A 42 mm brushless motor drives a model boat's propeller shaft through a flexible coupling. This part joins the motor to the open mouth of the coupling's plastic housing.

With the shaft's axis as centre:

- Motor: four M3 holes, 6 mm deep, on a 25 mm circle at 45 degrees; 5 mm shaft. M3 x 6 screws are stocked.
- Housing: flat face 68 mm wide that reaches 20 mm above the axis and further below; bore 33 mm. Four M4 threads at 27 mm to each side, 13 mm above and below.
- The motor weighs 205 g, turns at up to 10,080 rpm and gives 0.3 N m at peak.
- It must be possible to line the motor up with the shaft before the M4 screws are tightened.
- Damp air; 150 a year.

Both faces are flat and parallel, so a flat plate does the job: aluminium 5052, which stands damp air well, laser-cut and deburred with no bends.

It is 3 mm thick. An M3 x 6 screw then still has 3 mm of thread in the motor, and doesn't bottom in the 6 mm hole. The outline of 66 x 38 mm stays inside the housing's face and covers all four M4 screws.

The M4 holes are 5 mm wide. The plate can shift 0.5 mm any way while the coupling centres the motor, and is then clamped. The M3 holes are a closer 3.4 mm.

A 12 mm hole passes the shaft and leaves 4.8 mm of metal to each motor screw. Those screws' heads lie inside the housing's bore, 1.2 mm clear of its wall.

The model, in build123d:

```python
"""Motor bracket."""

from build123d import *

SIDES = (1, -1)  # starboard, port
CLEARANCE = {3: 3.4, 4: 4.5, 5: 5.5}  # holes for screws
MOTOR_PCD = 25  # four M3, as on 42 mm outrunners
BRACKET = (66, 38, 3)  # a flat plate on the mouth of the coupling's housing
BRACKET_BORE, BRACKET_ROUND = 12, 6
BRACKET_HOLE = 5  # for M4: the plate floats until the coupling has lined the motor up
CHEEK_X = 27
BRACKET_SCREWS = [(i * CHEEK_X, j * 13) for i in SIDES for j in SIDES]


def motor_screws():
    return [tuple(Vector(MOTOR_PCD / 2, 0).rotate(Axis.Z, 45 + 90 * k))[:2] for k in range(4)]


width, height, thickness = BRACKET
with BuildPart() as bracket:
    with BuildSketch():
        RectangleRounded(width, height, BRACKET_ROUND)
        Circle(BRACKET_BORE / 2, mode=Mode.SUBTRACT)
        with Locations(*motor_screws()):
            Circle(CLEARANCE[3] / 2, mode=Mode.SUBTRACT)
        with Locations(*BRACKET_SCREWS):
            Circle(BRACKET_HOLE / 2, mode=Mode.SUBTRACT)
    extrude(amount=thickness)

result = bracket.part
```
